It joins a drone's hopper to its spreading disc and keeps the drives out of the granules; 500 a year. From the disc shaft's axis, y rearward, heights above ground, in mm:

- Above: hopper neck, 202 across, ending at z = 164, with M5 threads at z = 184.5, at -10°, 90° and 190°. The moulded neck varies by ±2.
- Below: deck at z = 115. Screws on a 116 radius at 0, 60, 120 and 180°, and at (±58, -160).
- Shaft: 10, with a 26 x 8 bearing at z = 146 and a 22 x 7 seal at z = 156.5.
- Gate: a plate at z = 141.5 with two 40° windows, radius 50 to 90, centred on 23° and 203° when open.
- Agitator gearbox: underside at z = 161.5, three screws on a 51 circle.
- Disc motor: 50 x 46, at y = -140, shaft down, 3 of belt travel, pulled by 200 N.
- Gate servo, axis at (38, -117), and a 41 x 37 circuit board.
- Cover over motor, servo and board: underside at z = 197, on foam squeezed from 3 to 2, with screws at (-72, -105) and (48, -139).
- Cable socket: M12, facing forward at x = -43, z = 164.
- Foam tape round the neck, 5.5 thick, from z = 173 to 179.
- Granules press on the floor with up to 450 N. Fertiliser, hosing.

So many seats in one piece ask for a moulding, and PA6-GF30 is stiff enough to hold the bearing and the belt's pull.

A drum 216 mm across takes the neck with 4 mm of room all round. The neck is bolted through loose sleeves, so its size may vary. A floor 2.7 mm thick at z = 148 carries the granules and has two ports that match the gate's windows.

A wall parts the drum from a side room for motor, servo and board. The motor's holes are slots with 3 mm of travel, and a hole in the outer wall takes a jack screw that draws the motor out. Seats for O-rings round motor and servo shut the room's floor.

The middle boss holds bearing and seal. I core it small and bore it after moulding, because a moulded bore isn't true enough for a bearing. Three posts carry the gearbox.

Walls have 0.6° of draft. Inside corners along the floor are rounded to 1.3 mm, and the posts' roots to 0.7 mm. The two upright corners where the side room's outer wall meets the drum are still sharp, and need 1.3 mm too before the mould is cut. Sharp as well are the roots of the six ears for the deck's screws, the middle boss's root under the floor, and the outer corners where the motor's bulge meets the front wall; these need 0.7 mm.

The model, in CadQuery:

```python
"""Spreader housing."""

import math
import cadquery as cq

CLEAR = {3: 3.4, 4: 4.5, 5: 5.5, 6: 6.6, 8: 8.2}
LEAD_IN = 0.5
GASKET_GAP = 2
INSIDE_R = 1.3
ROOT_R = 0.7
DECK_Z = 115
DRUM_D, DRUM_TOP, FLOOR_Z, PLASTIC_T, BULGE_D, BULGE_STEP = 216, 195, 148, 2.7, 68, 176
PORT_R = (50, 90)
PORT_ANGLE = 40
GATE_TRAVEL = 46
GATE_Z = 141.5
GEAR_M, GATE_TEETH, PINION_TEETH, SERVO_ANGLE = 1.5, 132, 32, 18
DISC_MOTOR_Y = -140
BELT_TAKE_UP = 3
DISC_MOTOR_PCD = 30
SLIDE_T = 6
JACK_Y = -175.5
MOTOR_RING_GROOVE = (20.25, 22.25, 1.15)
SERVO_RING = (13, 2)
SERVO_RING_SEAT = (18.2, 1.3)
DISC_BEARING, DISC_BEARING_Z, SEAL_Z = (10, 26, 8, 15.1), (104, 146), 156.5  # 6000
GEARBOX_Z = 161.5
GEARBOX_PCD = 51
DRUM_SCREWS = [(116 * math.cos(math.radians(a)), 116 * math.sin(math.radians(a))) for a in (0, 60, 120, 180)] + [(-58, -160), (58, -160)]
LOBE_SCREWS = [(-72, -105), (48, -139)]
NECK_BOLTS = (-10, 90, 190)
NECK_BOLT_Z = 184.5
NECK_SLEEVE = (5.3, 8, 8)  # the drum slides on three of these, so the moulded neck may be 2 larger or smaller
SPREADER_BOARD_AT = (-46.5, -127.5, 176)
SPREADER_BOARD_HOLES = [(-16.5, -14.5), (16.5, 14.5)]


def sin(degrees):
    return math.sin(math.radians(degrees))


def cos(degrees):
    return math.cos(math.radians(degrees))


def tan(degrees):
    return math.tan(math.radians(degrees))


def polar(r, degrees, about=(0, 0)):
    return (about[0] + r * cos(degrees), about[1] + r * sin(degrees))


def outline(corners, inset=0, z=0):
    """A wire from corners (x, y, radius) that run anticlockwise, its sides moved in by inset."""
    points, ends = [cq.Vector(c[0], c[1], z) for c in corners], []
    for k, corner in enumerate(corners):
        come = (points[k] - points[k - 1]).normalized()
        go = (points[(k + 1) % len(points)] - points[k]).normalized()
        turn = math.atan2(come.cross(go).z, come.dot(go))
        inward = cq.Vector(0, 0, 1).cross(come + go).normalized()
        tip = points[k] + inward * (inset / math.cos(turn / 2))
        r = max(corner[2] - inset * math.copysign(1, turn), 0.5) if corner[2] else 0
        run = r * abs(math.tan(turn / 2))
        ends.append((tip - come * run, tip + inward * math.copysign(r / math.cos(turn / 2) - r, turn), tip + go * run))
    edges = []
    for k, (start, middle, end) in enumerate(ends):
        following = ends[(k + 1) % len(ends)][0]
        if (end - start).Length > 1e-6:
            edges.append(cq.Edge.makeThreePointArc(start, middle, end))
        if (following - end).Length > 1e-6:
            edges.append(cq.Edge.makeLine(end, following))
    return cq.Wire.assembleEdges(edges)


def oblong(x0, x1, y0, y1, r=0):
    return [(x0, y0, r), (x1, y0, r), (x1, y1, r), (x0, y1, r)]


def both_sides(half):
    """Corners on the +x side, rising in y, and their mirror images."""
    return [*half, *[(-c[0], *c[1:]) for c in reversed(half)]]


def group(solids):
    """A workplane that holds these solids."""
    return cq.Workplane("XY").newObject(list(solids))


def drafted(corners, z0, z1, angle=1, inset=0):
    """A prism from z0 that narrows toward z1."""
    return cq.Solid.makeLoft([outline(corners, inset, z0), outline(corners, inset + abs(z1 - z0) * tan(angle), z1)], True)


def peg(x, y, z0, z1, d, angle=1):
    """A round boss, d across at its tip z1."""
    return cq.Solid.makeCone(d / 2 + abs(z1 - z0) * tan(angle), d / 2, abs(z1 - z0), cq.Vector(x, y, z0), cq.Vector(0, 0, z1 - z0))


def drill(points, way, d, depth):
    return group(cq.Solid.makeCylinder(d / 2, depth, cq.Vector(*p), cq.Vector(*way)) for p in points)


def pilot(points, way, d, depth):
    """Cored holes, d across at the mouth, as for tapping screws."""
    return group(cq.Solid.makeCone(d / 2, d / 2 - depth * tan(0.6), depth, cq.Vector(*p), cq.Vector(*way)) for p in points)


def slots(points, z, d, travel, depth):
    """Holes that are drawn out along y, from the height z down."""
    return cq.Workplane("XY", origin=(0, 0, z)).pushPoints(points).slot2D(travel + d, d, 90).extrude(-depth)


def lead_in(points, way, d, size=LEAD_IN):
    """A chamfer at the mouth of a bore."""
    return group(cq.Solid.makeCone(d / 2 + size, d / 2, size, cq.Vector(*p), cq.Vector(*way)) for p in points)


def hollow_edges(body, z0, z1):
    """The edges in hollow corners that lie from z0 to z1."""
    solid, found = body.solids().val(), []
    for edge in solid.Edges():
        box = edge.BoundingBox()
        if box.zmin < z0 - 0.1 or box.zmax > z1 + 0.1:
            continue
        middle = edge.positionAt(0.5)
        n = [face.normalAt(middle) for face in edge.ancestors(solid, "Face").Faces()]
        if n[0].dot(n[-1]) < 0.9 and solid.isInside(middle + (n[0] - n[-1]).normalized() * 0.5):
            found.append(edge)
    return found


def level(points, z):
    return [(x, y, z) for x, y in points]


def sector(r0, r1, middle, angle, corner=0):
    """Corners of a port between two radii."""
    a, b = middle - angle / 2, middle + angle / 2
    return [(*polar(r0, a), corner), (*polar(r1, a), corner), (*polar(r1 / cos(angle / 4) ** 0.5, middle), corner * 8), (*polar(r1, b), corner), (*polar(r0, b), corner)]


UP, DOWN = (0, 0, 1), (0, 0, -1)


def ring_of(r, count, first=0):
    return [polar(r, first + k * 360 / count) for k in range(count)]


LOBE = both_sides([(72, -152, 14), (87, -90, 10), (62, -64, 5)])
PORTS = [middle + GATE_TRAVEL / 2 for middle in (0, 180)]
SERVO_AT = polar(GEAR_M * (GATE_TEETH + PINION_TEETH) / 2, SERVO_ANGLE - 90)
SERVO_EAR_Z = FLOOR_Z + 10.2
SERVO_HOLES = [(x, y) for x in (-34.85, 14.65) for y in (-5, 5)]
SERVO_SCREWS = [polar(y, SERVO_ANGLE + 90, polar(-x, SERVO_ANGLE, SERVO_AT)) for x, y in SERVO_HOLES]
DISC_MOTOR_SCREWS, GEARBOX_SCREWS = ring_of(DISC_MOTOR_PCD / 2, 4), ring_of(GEARBOX_PCD / 2, 3, 90)
SLIDE_Z = FLOOR_Z - PLASTIC_T - SLIDE_T
JACK_AT = (0, JACK_Y, SLIDE_Z + SLIDE_T / 2)
SPREADER_POSTS = [(SPREADER_BOARD_AT[0] + x, SPREADER_BOARD_AT[1] + y) for x, y in SPREADER_BOARD_HOLES]
SOCKET_AT, DISC_SEAT_D = (-43, -151.4, FLOOR_Z + 16), DISC_BEARING[1] - 0.09


def drum_parts(z0, z1, inset, angle):
    """The drum, its drive housing and the motor's bulge as three drafted prisms, sized at z0."""
    taper = abs(z1 - z0) * tan(angle)
    return [peg(0, 0, z0, z1, DRUM_D - 2 * (inset + taper), angle), drafted(LOBE, z0, z1, angle, inset), peg(0, DISC_MOTOR_Y, z0, z1, BULGE_D - 2 * (inset + taper), angle)]


under, seat = FLOOR_Z - PLASTIC_T, DISC_BEARING_Z[1] + DISC_BEARING[2]
inner, outer, depth = MOTOR_RING_GROOVE
r = DRUM_D / 2
partition = (
    cq.Workplane("XZ")
    .polyline([(0, under), (r + 2, under), (r + 2, FLOOR_Z), (r - 0.5, FLOOR_Z), (r - 1, DRUM_TOP + 1), (0, DRUM_TOP + 1)])
    .close()
    .revolve(360, (0, 0, 0), (0, 1, 0))
    .edges(cq.selectors.RadiusNthSelector(1))
    .fillet(INSIDE_R)
)

shell, *housings = drum_parts(DECK_Z, DRUM_TOP, 0, 0.6)
drum = cq.Workplane(obj=shell).union(group(housings))
drum = drum.newObject(hollow_edges(drum, DECK_Z, DRUM_TOP)).fillet(INSIDE_R)
drum = (
    drum.union(group(peg(x, y, DECK_Z, DECK_Z + 3, 20, 2) for x, y in DRUM_SCREWS))
    .union(group([peg(0, DISC_MOTOR_Y, DECK_Z, BULGE_STEP, BULGE_D, 0.6)]))
    .union(group([drafted(oblong(-6, 6, JACK_Y - (JACK_AT[2] - DECK_Z - 3.5) * tan(0.6), DISC_MOTOR_Y, 1), DECK_Z, FLOOR_Z, 0.6)]))  # seat of the jack screw
    .cut(group(drum_parts(DECK_Z, under, 2.5, 0.6)))
)

bowl, *rooms = [cq.Workplane(obj=room).faces("<Z").edges().fillet(INSIDE_R) for room in drum_parts(DRUM_TOP, FLOOR_Z, 3, 0.6)]
drum = drum.cut(bowl)
for room in rooms:
    drum = drum.cut(room.cut(partition))
drum = drum.newObject(hollow_edges(drum, under, under)).fillet(INSIDE_R)

drum = (
    drum.union(group([peg(0, 0, FLOOR_Z - 1, seat + 2, 32), peg(0, 0, seat, SEAL_Z + 7, 27.5), peg(0, 0, FLOOR_Z - 1, GATE_Z - 0.5, 32.6)]))
    .union(group(peg(x, y, FLOOR_Z - 1, SERVO_EAR_Z - 2.5, 6) for x, y in SERVO_SCREWS))
    .union(group(peg(x, y, FLOOR_Z - 1, GEARBOX_Z, 7.5) for x, y in GEARBOX_SCREWS))
    .union(group(peg(x, y, FLOOR_Z - 1, SPREADER_BOARD_AT[2], 6, 0.6) for x, y in SPREADER_POSTS))
    .union(group(peg(x, y, FLOOR_Z - 1, DRUM_TOP + GASKET_GAP, 5.8, 0.6) for x, y in LOBE_SCREWS))
)
drum = drum.newObject([e for e in hollow_edges(drum, FLOOR_Z, FLOOR_Z) if e.IsClosed()]).fillet(ROOT_R)

drum = (
    drum.cut(group(drafted(sector(*PORT_R, middle, PORT_ANGLE, 4), FLOOR_Z + 1, under - 1, 3) for middle in PORTS))
    .cut(drill([(0, 0, GATE_Z - 0.5)], UP, DISC_SEAT_D, seat - GATE_Z + 0.5))
    .cut(lead_in([(0, 0, GATE_Z - 0.5)], UP, DISC_SEAT_D))
    .cut(drill([(0, 0, seat)], UP, 19, 5))
    .cut(drill([(0, 0, SEAL_Z)], UP, 22, 10))
    .cut(slots([(0, DISC_MOTOR_Y)], FLOOR_Z, 16.2, BELT_TAKE_UP, PLASTIC_T))  # the motor slides to tension the belt
    .cut(slots([(x, y + DISC_MOTOR_Y) for x, y in DISC_MOTOR_SCREWS], FLOOR_Z, CLEAR[3], BELT_TAKE_UP, PLASTIC_T))
    .cut(cq.Workplane("XY", origin=(0, DISC_MOTOR_Y, FLOOR_Z)).circle(outer).circle(inner).extrude(-depth))
    .cut(drill([(*SERVO_AT, FLOOR_Z)], DOWN, SERVO_RING[0] + 0.4, PLASTIC_T))
    .cut(drill([(*SERVO_AT, FLOOR_Z)], DOWN, *SERVO_RING_SEAT))
    .cut(pilot(level(GEARBOX_SCREWS, GEARBOX_Z), DOWN, 2.9, 13))
    .cut(drill(level(DRUM_SCREWS, DECK_Z), UP, 3.9, 3))
    .cut(drill(level(SERVO_SCREWS, SERVO_EAR_Z - 2.5), DOWN, 2.3, 8))
    .cut(drill(level(SPREADER_POSTS, SPREADER_BOARD_AT[2]), DOWN, 2.3, 9))
    .cut(drill(level(LOBE_SCREWS, DRUM_TOP + GASKET_GAP), DOWN, 2.3, 9))
    .cut(pilot(level(SPREADER_POSTS + LOBE_SCREWS, under), UP, 3.5, 19))
)
for a in NECK_BOLTS:
    drum = drum.cut(drill([(*polar(DRUM_D / 2, a), NECK_BOLT_Z)], (-cos(a), -sin(a), 0), NECK_SLEEVE[1] + 0.2, 6))
drum = drum.cut(drill([(SOCKET_AT[0], SOCKET_AT[1] - 1, SOCKET_AT[2])], (0, 1, 0), 12.3, 5))
drum = drum.cut(drill([(JACK_AT[0], JACK_AT[1] - 1, JACK_AT[2])], (0, 1, 0), CLEAR[4], 7))

result = drum
```
